- Visible metal face of an oven door, round its glass.
- Datum: x = 0 mid-oven, y = 0 at its foot, z outward.
- Plastic panel that it covers: x = -379 to 257.4, y = 19.6 to 433.4, front face at z = 39.4. When warm the panel grows up to 0.9 mm more than steel, toward the right and the top.
- Glass: x = -334 to 258.5, y = 77 to 370, 8 mm corners on the left, outer face at z = 40. The two faces should be flush.
- A control panel starts at x = 260.
- Wiped daily; steam and fat from a cooktop. It must match brushed-metal appliances and show no raw edge at the door's outside.
- Quantity: 300,000 a year.

Flush with the glass means 0.6 mm of metal between z = 39.4 and 40. I take brushed 430 stainless, which needs no paint, and stamp it in a progressive die from coil with its protective film on.

The glass runs to the door's right edge, so the skin is a C, open on that side. The cut-out leaves 1 mm round the glass. Strips of 64 mm above, 57 mm below and 45 mm at the left remain.

Short flanges, 5.5 to 6 mm deep, fold back over the panel's edges and hide the cut metal. They stop 2 mm short of the corners, so nothing has to be drawn there. Side flanges that ended 12 mm below the top would leave about 11 mm of sharp cut edge bare at each upper corner, where the door is wiped. The die coins the burr off the 0.8 mm of edge left beside each corner notch. Inside, the skin is 1 mm larger than the panel at the right and at the top, which takes the 0.9 mm of growth only if the panel's front edges are chamfered. The bends have an inside radius of 0.6 mm: a square edge, as the panel has now, keeps the skin from lying flat at the left and the foot, and leaves only about 0.4 mm to grow at the right and the top. I ask the panel's designer for a 0.8 mm chamfer along its outer front edges before its mould is made. The panel's flat front then starts 0.8 mm inside the flanges at the left and the foot, and 0.1 + 0.8 = 0.9 mm inside them at the right and the top when warm, so it clears the 0.6 mm radius all round. The skin's right edge ends at x = 259, clear of the control panel.

CAD program (OpenSCAD, mm):

```openscad
// Door skin. x and y are the brief's; z = 0 is the skin's inner face, at z = 39.4 in the brief.

$fn = 96;

HEIGHT = 435;
THIN = 0.6;
TOP = HEIGHT - THIN;
GROWTH = 1; // room for the plastic to grow in its steel skin
SPLIT_X = 260;
DOOR_FOOT = 19;
DOOR_LEFT = -379;
BAND = [76, 371];
GLASS_X = -335;

module rectangle(x0, x1, y0, y1) {
    translate([x0, y0]) square([x1 - x0, y1 - y0]);
}

// A flange whose outer face stands on the line a-b, with the sheet (z = 0 to t) on its left.
// h: outer height, negative as it goes down. The sheet ends 2 * t short of the line.
module flange(a, b, t, h) {
    run = b - a;
    bend = [-2 * t, -t];
    step = 360 / $fn;
    translate([b.x, b.y, 0])
        rotate([90, 0, atan2(run.y, run.x) - 90])
            linear_extrude(norm(run))
                polygon(concat(
                    [[-2 * t - 1, 0]],
                    [for (i = [90:-step:0]) bend + t * [cos(i), sin(i)]],
                    [[-t, t + h], [0, t + h]],
                    [for (i = [0:step:90]) bend + 2 * t * [cos(i), sin(i)]],
                    [[-2 * t - 1, t]]
                ));
}

PANEL_EDGES = [DOOR_LEFT, SPLIT_X - 1 - THIN - GROWTH, DOOR_FOOT + THIN, TOP - GROWTH];

t = THIN;
left = PANEL_EDGES[0] - t;
right = PANEL_EDGES[1] + t + GROWTH;
low = PANEL_EDGES[2] - t;
high = PANEL_EDGES[3] + t + GROWTH;

module window() {
    offset(r = 8) offset(delta = -8)
        rectangle(GLASS_X, right + 20, BAND[0], BAND[1]);
}

module skin() {
    linear_extrude(t)
        difference() {
            rectangle(left + 2 * t, right - 2 * t, low + 2 * t, high - 2 * t);
            window();
        }
    flange([left + 2, low], [right - 2, low], t, -6);
    flange([right - 2, high], [left + 2, high], t, -5.5);
    flange([left, high - 2], [left, low + 2], t, -6);
    flange([right, low + 2], [right, BAND[0]], t, -5.5);
    flange([right, BAND[1]], [right, high - 2], t, -5.5);
}

skin();
```
